Two heavy hydraulic couplings stick out of the rear of an underwater crawler's hull, and crews tug their hoses sideways. The hull wall there is 3 mm stainless sheet. A part is needed inside the wall that keeps these tugs from bending it.

1. Each coupling screws into a 38 mm round socket that passes through the wall. The sockets are 65 mm apart, 97 mm above the hull's floor.
2. The couplings reach up to 235 mm behind the wall. Each may be pulled sideways there with 300 N.
3. The wall is flat from the floor up to a bend at 145 mm.
4. The next socket, 28 mm across, is 110 mm from the nearer of the two.
5. The hull is dry inside but may see some oil or bilge water.
6. 40 a year.

A 300 N tug at 235 mm puts 70 N·m into the wall round one socket. Bending strength goes with thickness squared, so a 6 mm plate is four times as strong as the 3 mm sheet behind it.

The pad is laser-cut from stainless 304, like the wall, and welded to wall and sockets. It needs no bend or machining.

It is 150 mm wide and 134 high, and covers both sockets, so each also leans on the metal round the other. It starts 4 mm above the floor, clear of the floor's weld, and stops 7 mm below the wall's bend, where the sheet is no longer flat. Its edge stays 53 mm from the next socket.

The holes are 38.2 mm, for an easy fit before welding. The corners are rounded to 10 mm, so the weld runs round without a sharp stop.

CAD program (CadQuery, mm):

```python
"""Socket pad. Inside the rear wall, from the floor to the slope's bend: takes the side pull on the two quick couplers"""

import cadquery as cq

FLOOR_Z = 388
MAIN_SOCKET_D = 38
REAR_PORT_Z = 485
REAR_MAINS = {"pressure": -265, "return": -200, "relief": 200}
SOCKET_PAD, SOCKET_PAD_T = (150, 134), 6
SOCKET_PAD_Y = (REAR_MAINS["pressure"] + REAR_MAINS["return"]) / 2

result = (
    cq.Workplane("XY")
    .center(0, 4 + SOCKET_PAD[1] / 2)
    .rect(*SOCKET_PAD)
    .extrude(SOCKET_PAD_T)
    .edges("|Z")
    .fillet(10)
    .faces(">Z")
    .workplane(origin=(0, 0, 0))
    .pushPoints([(REAR_MAINS[name] - SOCKET_PAD_Y, REAR_PORT_Z - FLOOR_Z) for name in ("pressure", "return")])
    .hole(MAIN_SOCKET_D + 0.2)
)
```
